Needed 200 times a year: the part that closes the top of the scanner bay in a delivery robot's base and holds the band of outer wall above it, about 0.6 kg, in line against knocks and splashes. With x rearward from the robot's middle, the outer wall has radius 270 and flats at y ±250, and the bay ends at x 10; a 1.2 mm V-shaped wall closes the bay behind, flat at x −190 and running at 45° to (10, ±249), with 20 mm long tabs pointing up at (−88, ±150). Two 14 mm pillars, which carry the deck, pass at (−180.5, ±36).

It has to join the outer wall to the V without blocking the space behind the bay. A flat laser-cut plate of 1.2 mm DC01 does this. It matches the thickness of the V wall it is welded to, and needs no bend.

Its outer edge follows the robot's full outline, so it lies on the cut edge of the outer wall and is welded and ground flush there. It stops at x 10 with the bay. Behind the V it runs on only as a narrow land, to x −184 at the flat part. That gives the weld a seat and leaves the space behind open.

Two slots of 20.2 × 1.4 mm take the tabs and set the V's position before welding. The pillars would touch the land, so it is notched round them with 1 mm of clearance.

CAD program (CadQuery, mm):

```python
"""Slot ceiling."""

import math
import cadquery as cq

PLAN_R = 270
HALF_WIDTH = 250
CREASE_R = 3
CREASE_LEG = 7  # straight between a crease and a rolled arc
SKIN_T = 1.2
FIT_UP = 0.1  # gap round a plate that is welded into a rolled piece
KEY_L, KEY_PLAY = 20, 0.2  # tabs that locate one sheet in slots of the next; they are plug-welded and ground flush
SLOT_END_X = 10
SLOT_BACK_X = -190
POST_D = 14
PILLARS = [(-180.5, y) for y in (-36, 36)]  # behind the scanner bay; they carry the deck
SIDES = (-1, 1)


def polar(r, angle, x=0.0, y=0.0):
    """The point at a radius and an angle from (x, y)."""
    return x + r * math.cos(angle), y + r * math.sin(angle)


def slot_keys():
    """The middles of the slot wall's two slanted legs, x along each."""
    end = HALF_WIDTH - SKIN_T - FIT_UP
    run = (SLOT_END_X - SLOT_BACK_X - CREASE_R) / 2
    return [cq.Plane(origin=(SLOT_END_X - run, s * (end - run), 0), xDir=(1, s, 0), normal=(0, 0, 1)) for s in SIDES]


# the crease between the straight side and the rolled arc
y = HALF_WIDTH - CREASE_R
side = math.sqrt((PLAN_R - CREASE_R) ** 2 + CREASE_LEG**2 - y**2)
turn = math.atan2(y, -side) + math.atan2(CREASE_LEG, PLAN_R - CREASE_R)
crease_mid = polar(CREASE_R, (math.pi / 2 + turn) / 2, -side, y)
crease_end = polar(CREASE_R, turn, -side, y)
arc_end = polar(PLAN_R, turn)

land = 6  # from the front face of the V's flat part; 4.8 of it lies behind the wall, for its weld
back, corner = SLOT_BACK_X + land, HALF_WIDTH - (SLOT_END_X - SLOT_BACK_X) - land / 2
tip = corner + SLOT_END_X - back

ceiling = (
    cq.Workplane("XY")
    .moveTo(SLOT_END_X, HALF_WIDTH)  # it stops on the slot's ends
    .lineTo(-side, HALF_WIDTH)
    .threePointArc(crease_mid, crease_end)
    .lineTo(*arc_end)
    .threePointArc((-PLAN_R, 0), (arc_end[0], -arc_end[1]))
    .lineTo(crease_end[0], -crease_end[1])
    .threePointArc((crease_mid[0], -crease_mid[1]), (-side, -HALF_WIDTH))
    .lineTo(SLOT_END_X, -HALF_WIDTH)
    .lineTo(SLOT_END_X, -tip)
    .lineTo(back, -corner)
    .lineTo(back, corner)
    .lineTo(SLOT_END_X, tip)
    .close()
    .extrude(SKIN_T)
)

for s, key in zip(SIDES, slot_keys()):
    ceiling = ceiling.cut(
        cq.Workplane(key)
        .center(0, -s * SKIN_T / 2)
        .rect(KEY_L + KEY_PLAY, SKIN_T + KEY_PLAY)
        .extrude(SKIN_T)
    )

ceiling = ceiling.cut(cq.Workplane("XY").pushPoints(PILLARS).circle(POST_D / 2 + 1).extrude(SKIN_T))

result = ceiling
```
